Three insulated leads, two of 3.4 mm and one of 2.4 mm, run through the hollow aluminium hinge tongue of a folding drone arm. Each time the arm folds, by up to 90 degrees, they bend over the mouth of that passage. A part is needed that protects them there.

- Passage: a straight 22 mm bore, open at the mouth.
- With the arm up, the mouth lies only 0.5 mm from the fork's wall, so nothing may stand out of it.
- The leads slide up to 23 mm lengthwise as the arm moves.
- Water and grit can get in.
- One goes into each of six arms; 60 aircraft are built a year.

A metal edge would in time cut the insulation, so the mouth gets a smooth plastic lip. The liner is a short sleeve of PA12, printed from powder, since 360 a year don't pay for a mould. Such a print comes out grainy and would rub the leads, so it must be vapour-smoothed before it is glued in.

Its outside is 21.7 mm, which leaves 0.3 mm in the bore for the scatter of a print and for glue. The wall is 1.5 mm: enough to carry a 1 mm radius at the mouth, while an 18.7 mm passage remains for the three leads. The inner end has a 0.6 mm radius, because the leads slide over it too.

It is 10 mm long and has no collar. A collar would hold it more surely, but would stand out of the mouth and touch the fork's wall. The glue holds it flush instead.

The part in FreeCAD (millimetres):

```python
"""Lead liner. Gives the mouth of the tongue a round plastic lip, over which the leads bend."""

import FreeCAD as App
import Part
from FreeCAD import Vector

LEAD_WAY_D = 22
LINER_L = 10
LINER_WALL = 1.5
PRINT_PLAY = 0.3


outer, inner = LEAD_WAY_D - PRINT_PLAY, LEAD_WAY_D - PRINT_PLAY - 2 * LINER_WALL
part = Part.makeCylinder(outer / 2, LINER_L).cut(Part.makeCylinder(inner / 2, LINER_L))

for z, radius in [(0, 1), (LINER_L, 0.6)]:
    rim = [
        e for e in part.Edges
        if isinstance(e.Curve, Part.Circle)
        and abs(e.Curve.Radius - inner / 2) < 1e-4
        and abs(e.Curve.Center.z - z) < 1e-4
    ]
    part = part.makeFillet(radius, rim)

result = part
Part.show(result)
```
